- The pressure-sensitive layer of a robot fingertip's touch strip, three places in a row, for 0 to 200 kPa.
- Datum: middle of the strip's lower edge; x across, y along, in mm.
- At y 4.8, 13.8 and 22.8 are hollows 5.6 wide and 7 long. In each, three ridges below and two above run across the strip, at 2 mm pitch and staggered. Pressure bends the layer between them.
- It lies on a 0.1 mm film with wet-printed silver tracks. A common return runs along x -3.8. Each place has its own pad, 1.2 square, at x 3 and 1.3 above the hollow's centre.
- Other tracks begin at x 4.4 and must not be touched.
- Each place is read by its change in resistance.
- 800 a year.

Resistance should change as much as possible when the ridges bend the layer, so the conductor must cross them often. I use a serpentine of four legs along the strip, each 0.8 mm wide with 0.6 mm between. Every leg runs across the ridges. A cell measures 5 x 6 mm and stays free of the hollow's edges.

The material is silicone with graphene platelets, cast as a 0.1 mm film: it conducts, and stretches with the film below.

Three loose serpentines would be hard to place. A 0.6 mm spine along the return track joins them, so a strip's cells are laid down in one move and at the right pitch. It costs nothing electrically, since they share that return anyway.

Tabs 1.2 mm wide lap onto the wet print on both sides. On the pad side they end at x 3.6, 0.8 mm short of the next track. The piece is cut flat on its carrier, which supports the thin legs until they are laid.

The part in CadQuery (millimetres):

```python
"""Finger sensing cells."""

import cadquery as cq

FILM_T = 0.1
FIRST_CELL = 4.8
CELL_W, CELL_L, CELL_LINE, CELL_LEGS = 5, 6, 0.8, 4
TRACK_X = 3.8
LAP, LAP_AT, SPINE_W = 1.2, (3, 1.3), 0.6  # square pads on the lead tracks, which the cells' tabs cover, 0.8 from the next track
FINGER_STRIP = dict(cells=3, pitch=9)


def cell_places(strip):
    return [FIRST_CELL + k * strip["pitch"] for k in range(strip["cells"])]


strip = FINGER_STRIP

step, places = (CELL_W - CELL_LINE) / (CELL_LEGS - 1), cell_places(strip)
leg, inner = CELL_L - step - CELL_LINE, CELL_W / 2 - CELL_LINE

turn = (
    cq.Workplane("XY")
    .circle((step + CELL_LINE) / 2)
    .circle((step - CELL_LINE) / 2)
    .extrude(FILM_T)
    .cut(cq.Workplane("XY").box(CELL_W, CELL_L, FILM_T, centered=(True, False, False)))
)

cell = cq.Workplane("XY").rarray(step, 1, CELL_LEGS, 1).rect(CELL_LINE, leg).extrude(FILM_T)
for k in range(CELL_LEGS - 1):
    cell = cell.union(
        turn.rotate((0, 0, 0), (0, 0, 1), 180 * k)
        .translate(((k + 1 - CELL_LEGS / 2) * step, -(-1) ** k * leg / 2, 0))
    )
for way, end in ((1, LAP_AT[0] + LAP / 2), (-1, TRACK_X)):
    cell = cell.union(
        cq.Workplane("XY")
        .center(way * (inner + end) / 2, LAP_AT[1])
        .rect(end - inner, LAP)
        .extrude(FILM_T)
    )

cells = (
    cq.Workplane("XY")
    .center(-TRACK_X, (places[0] + places[-1]) / 2 + LAP_AT[1])
    .rect(SPINE_W, places[-1] - places[0] + LAP)
    .extrude(FILM_T)
)
for y in places:
    cells = cells.union(cell.translate((0, y, 0)))

result = cells
```
